Neighbouring slices of a valve terminal connect their circuit boards edge to edge, and this insulator holds the contacts between them. Its own board, 50.2 mm wide and 1.6 mm thick, ends at the datum plane. The neighbour's board, of the same width and thickness, comes from the front and stops 6.4 mm short of that plane, perhaps a few tenths of a millimetre off line. Fifty spring contacts sit in two rows of 25 at 2 mm pitch, and are pushed in from the datum side. Their shanks are 1.45 mm wide, plus a 0.07 mm barb on each edge, and 0.3 mm thick, with 1.8 mm between the rows; their leaves are 0.9 mm wide, reach 9.3 mm forward and move 0.4 mm outward. Lines carry 24 V. 30,000 a year.

Twenty-five small chambers and live parts call for injection moulding in flame-retardant PBT-GF30. The housing is 52.4 × 5.8 mm and 10 mm deep.

Each of its 25 chambers is open to the rear and holds a pair of contacts. The chambers are 1.2 mm wide, which leaves 0.8 mm walls between ways, and 4.1 mm high, so the leaves can move outward. They stop 0.5 mm behind the front, so that a lip covers the tips of the leaves. At the rear, grooves 1.45 × 0.3 mm and 1.2 mm deep grip the shanks by their barbs.

The mouth is 50.6 × 1.9 mm, 0.2 mm wider than the board at each end, with a 45° lead-in. It is 6.5 mm deep, while the neighbour's board enters 3.6 mm, so the board never bottoms. Two cheeks, 3 mm long, straddle the housing's own board with 0.1 mm a side and centre it for soldering.

CAD program (build123d, mm):

```python
"""Link housing."""

from build123d import *

LINK = (52.4, 5.8)
LINK_DEPTH = 10
WAYS, WAY_PITCH, MOUTH, MOUTH_DEPTH, MOUTH_CHAMFER = 25, 2, (50.6, 1.9), 6.5, (0.5, 0.3)
CHAMBER, LINK_LIP, PLASTIC_DRAFT = (1.2, 4.1), 0.5, 0.5
CHEEK, CHEEK_L = (1, 3), 3  # two cheeks centre the housing on its board
BARB_L = 1.2
CONTACT_T = 0.3
SHANK_W = 1.45
TAIL_GAP = 1.8


def make_chambers():
    """One chamber for each pair of link contacts, open to the rear"""
    with BuildPart() as chambers:
        with BuildSketch(), GridLocations(WAY_PITCH, 0, WAYS, 1):
            Rectangle(*CHAMBER)
        extrude(amount=LINK_DEPTH - LINK_LIP, taper=PLASTIC_DRAFT)
        with BuildSketch(), GridLocations(WAY_PITCH, TAIL_GAP + CONTACT_T, WAYS, 2):  # grooves for the shanks
            Rectangle(SHANK_W, CONTACT_T)
        extrude(amount=BARB_L)
    return chambers.part


with BuildPart() as housing:
    with BuildSketch():
        RectangleRounded(*LINK, 0.4)
    extrude(amount=LINK_DEPTH, taper=PLASTIC_DRAFT)
    with BuildSketch(Plane.XY.offset(LINK_DEPTH)):
        Rectangle(*MOUTH)
    extrude(amount=-MOUTH_DEPTH, taper=PLASTIC_DRAFT, mode=Mode.SUBTRACT)
    with BuildSketch(Plane.XY.offset(LINK_DEPTH).rotated((180, 0, 0))):
        Rectangle(MOUTH[0] + 2 * MOUTH_CHAMFER[0], MOUTH[1] + 2 * MOUTH_CHAMFER[1])
    extrude(amount=sum(MOUTH_CHAMFER), taper=45, mode=Mode.SUBTRACT)
    with BuildSketch(), GridLocations(LINK[0] - CHEEK[0], 0, 2, 1):
        Rectangle(*CHEEK)
    extrude(amount=-CHEEK_L, taper=2 * PLASTIC_DRAFT)
    add(make_chambers(), mode=Mode.SUBTRACT)

result = housing.part
```
